A small laser sensor counts the wafers in a cassette as a robot's gripper moves down past it. It has to hang well below the gripper's jaw, and you are asked for the piece that holds it there.

The jaw offers a flat upright face with two M3 threads, one 24 mm below the other. Take the upper one as datum. The sensor hangs on an upright M5 stud, whose axis lies 15 mm sideways from the threads, toward the cassette, and 6 mm out from the jaw's face. The beam must lie 190 mm below the datum. It leaves the sensor's head 8 mm below the head's top, and a 4.7 mm nut above the head locks the aim.

The sensor weighs 12 g. A 20 N knock at the lower end must not bend the piece by more than 0.2 mm. Clean room, nothing may shed. Sixty a year.

Stiffness matters here, not strength. A straight bar of 26 × 12 mm aluminium, held at the lower screw, has 152 mm free. A 20 N knock across its thin side bends it 20 × 152³ / (3 × 69,000 × 3,744) = 0.09 mm, half of what is allowed.

Made from round-edged flat bar, the part is only sawn, drilled, spot-faced, tapped, deburred and anodised, and its long edges are already safe to touch. The 26 mm width is less common than 25, so its supply has to be confirmed.

The width spans the 15 mm between the jaw's threads and the sensor's stud, with 4 mm beyond one and 7 mm beyond the other. An M3 button head reaches 2.85 mm from its axis, but the 3 mm edge radius leaves only 1 mm of flat there, and on the plain bar the head's outer side would hang up to 0.6 mm clear. So both holes have a spot face under the head, 6.5 mm across and 1 mm deep. Its floor reaches 3.2 mm toward the edge, which seats the head even when the screw stands 0.2 mm off centre in its hole. At 12 mm thick, the stud's axis lies in the middle of the bar. The M5 thread goes 12 mm up into the lower end. That end lies 176 mm below the datum, which leaves 6 mm above the sensor's head for the lock nut. The bar is 186 mm long in all.

The model, in FreeCAD:

```python
"""Sensor bar. Carries the wafer mapping sensor down the cassette's open side.

The origin is the gripper's, with z up. The brief's datum, the jaw's upper thread, lies at (156, 54, -110).
"""

import FreeCAD as App
import Part
from FreeCAD import Vector

JAW_TO = 160
FINGER_BACK = 54
BAR_W, BAR_T, BAR_TOP, BAR_END = 26, 12, -100, -286
BEAM_AIM = 225
HEAD_SEAT_D, HEAD_SEAT_DEPTH = 6.5, 1  # spot faces, as the jaw screws' heads reach over the bar's rounded edge
PITCH = {2.5: 0.45, 3: 0.5, 4: 0.7, 5: 0.8, 6: 1, 8: 1.25, 10: 1.5, 12: 1.75}
CLEAR = {2.5: 2.9, 3: 3.4, 4: 4.5, 5: 5.5, 6: 6.6, 8: 9, 10: 11}
FLIP = App.Rotation(Vector(1, 0, 0), 180)
Z_TO_Y = App.Rotation(Vector(1, 0, 0), -90)


def lift(z):
    return App.Placement(Vector(0, 0, z), App.Rotation())


def turn(angle):
    return App.Rotation(Vector(0, 0, 1), angle)


def drilled(shape, places, d, depth):
    drill = Part.makeCylinder(d / 2, depth, Vector(0, 0, -depth))
    return shape.cut([drill.transformed(place.toMatrix()) for place in places])


def tapped(shape, places, m, depth):
    """Blind threads, drilled three pitches deeper."""
    shape = drilled(shape, places, m, depth)
    return drilled(shape, places, m - PITCH[m], depth + 3 * PITCH[m])


def rounded(x, y, z, r):
    box = Part.makeBox(x[1] - x[0], y[1] - y[0], z[1] - z[0], Vector(x[0], y[0], z[0]))
    upright = [e for e in box.Edges if abs(e.BoundBox.ZLength - (z[1] - z[0])) < 0.01]
    return box.makeFillet(r, upright)


BAR_SCREWS = [App.Placement(Vector(JAW_TO - 4, FINGER_BACK, z), Z_TO_Y) for z in (-110, -134)]
BAR_FOOT = App.Placement(Vector(JAW_TO - BAR_W + 7, FINGER_BACK + BAR_T / 2, BAR_END), turn(BEAM_AIM) * FLIP)  # the mapping sensor hangs here, and looks along this frame's own x, turned by BEAM_AIM

bar = rounded((JAW_TO - BAR_W, JAW_TO), (FINGER_BACK, FINGER_BACK + BAR_T), (BAR_END, BAR_TOP), 3)
bar = drilled(bar, [place * lift(BAR_T) for place in BAR_SCREWS], CLEAR[3], BAR_T)
bar = drilled(bar, [place * lift(BAR_T) for place in BAR_SCREWS], HEAD_SEAT_D, HEAD_SEAT_DEPTH)
bar = tapped(bar, [BAR_FOOT], 5, 12)

result = bar
Part.show(result)
```
